- Job: the grease cylinder that sets a crawler track's tension. It passes the idler's thrust to a spring.
- Datum: its rear face, distances forward.
- Ram: 79.85 mm across. Its tip moves between 90 and 220 mm.
- Bought seals: rod seal 80 × 95 × 10 mm, wiper 80 × 90 × 7 mm.
- Behind: a push rod with an M36 × 3 stub that reaches 38 mm in. A 10 mm dowel, 40 mm from the axis on the inboard side, reaches 12 mm in and fixes the angle.
- Grease valve: M16 × 1.5, 16 mm of thread, 27 mm hexagon. It points outboard at 74 mm and seals on its edge.
- Room: a box 190 mm wide and 140 mm high inside.
- Load: 159 kN along the axis, 320 bar inside.
- Grit at the mouth.
- 160 a year.

I turn the barrel from one piece of C45, so that no weld or screwed bottom has to hold 320 bar. It is 110 mm across and 320 mm long, which still leaves 100 mm round the ram at its furthest setting.

The 80 mm bore has a 15 mm wall: 32 MPa × (55² + 40²) / (55² − 40²) = 104 MPa. The weakest place is the rod seal's groove, where 7.5 mm is left. A long tube that thin would see 220 MPa, but the groove is only about 10 mm wide and thicker wall supports both sides.

Seal and wiper both sit in the mouth, so the bore behind them needs no fine finish and the ram's skin does the sealing.

The ram stops on a shoulder at 90 mm. Behind it a 50 mm chamber stays open for the grease valve, which screws in from a milled flat. A 12 mm wall parts this chamber from the drilled end of the M36 × 3 socket. The dowel's hole is in the rear face.

The part in CadQuery (millimetres):

```python
"""Barrel."""

import math
import cadquery as cq

LEAD = 1  # lead-in chamfer
DRILL_POINT = 140
RAM_D = 80
RAM_SEAL = (80, 95, 10)
RAM_SEAL_BACK = 15
RAM_SEAL_PLAY = 0.25
RAM_WIPER = (80, 90, 7)
BARREL_D, BARREL_L, BARREL_FLOOR, CHAMBER_D, CHAMBER_FLOOR = 110, 320, 90, 50, 62
VALVE, VALVE_AT, VALVE_SEAT = (16, 1.5, 16, 27, 30), 74, 52  # thread, pitch, its length, hexagon, its length
BARREL_DOWEL, BARREL_DOWEL_L, BARREL_DOWEL_R = 10, 24, 40  # keeps the valve pointing outboard, along +X
ROD_THREAD = 36
ROD_PITCH = 3
ROD_THREAD_L = 38


def tan(degrees):
    return math.tan(math.radians(degrees))


ROD_SOCKET_L = ROD_THREAD_L + 2 * ROD_PITCH


def turned(*corners):
    """A round piece about Z, from the corners (diameter, z) of half its section."""
    return cq.Workplane("XZ").polyline([(d / 2, z) for d, z in corners]).close().revolve(360, (0, 0), (0, 1))


def drilled(d, depth):
    """A blind hole with its drill's point, up from z = 0."""
    return turned((0, 0), (d, 0), (d, depth), (0, depth + d / 2 / tan(DRILL_POINT / 2)))


def tap_drill(d, pitch):
    return round((d - pitch) * 20) / 20


def rod_socket():
    """The tapped hole for a rod's stub, from its floor to its mouth at z = 0."""
    core, floor = tap_drill(ROD_THREAD, ROD_PITCH), ROD_SOCKET_L + 2 * ROD_PITCH
    return [(0, floor), (core, floor), (core, ROD_SOCKET_L), (ROD_THREAD, ROD_SOCKET_L), (ROD_THREAD, 0)]


wiper, heel = BARREL_L - RAM_WIPER[2], BARREL_L - RAM_SEAL_BACK
lips = heel - RAM_SEAL[2] - RAM_SEAL_PLAY
outside = [
    (BARREL_D - 2 * LEAD, 0), (BARREL_D, LEAD),
    (BARREL_D, BARREL_L - 2 * LEAD), (BARREL_D - 4 * LEAD, BARREL_L),
]
mouth = [
    (RAM_WIPER[1] + 1, BARREL_L), (RAM_WIPER[1], BARREL_L - 0.5),
    (RAM_WIPER[1], wiper),
    (RAM_D + 2 * LEAD, wiper), (RAM_D, wiper - LEAD),
    (RAM_D, heel), (RAM_SEAL[1], heel), (RAM_SEAL[1], lips), (RAM_D, lips),
]
bore = [(RAM_D, BARREL_FLOOR), (CHAMBER_D, BARREL_FLOOR), (CHAMBER_D, CHAMBER_FLOOR), (0, CHAMBER_FLOOR)]

valve_flat = (
    cq.Workplane("XY")
    .box(BARREL_D, BARREL_D, 2 * VALVE[0] + 4, centered=(False, True, True))
    .translate((VALVE_SEAT, 0, VALVE_AT))
)
valve_hole = cq.Workplane("YZ", origin=(0, 0, VALVE_AT)).circle(VALVE[0] / 2).extrude(BARREL_D)
dowel_hole = drilled(BARREL_DOWEL, BARREL_DOWEL_L / 2 + 2).translate((-BARREL_DOWEL_R, 0, 0))

barrel = (
    turned(*rod_socket(), *outside, *mouth, *bore)
    .cut(valve_flat)
    .cut(valve_hole)
    .cut(dowel_hole)
)

result = barrel
```
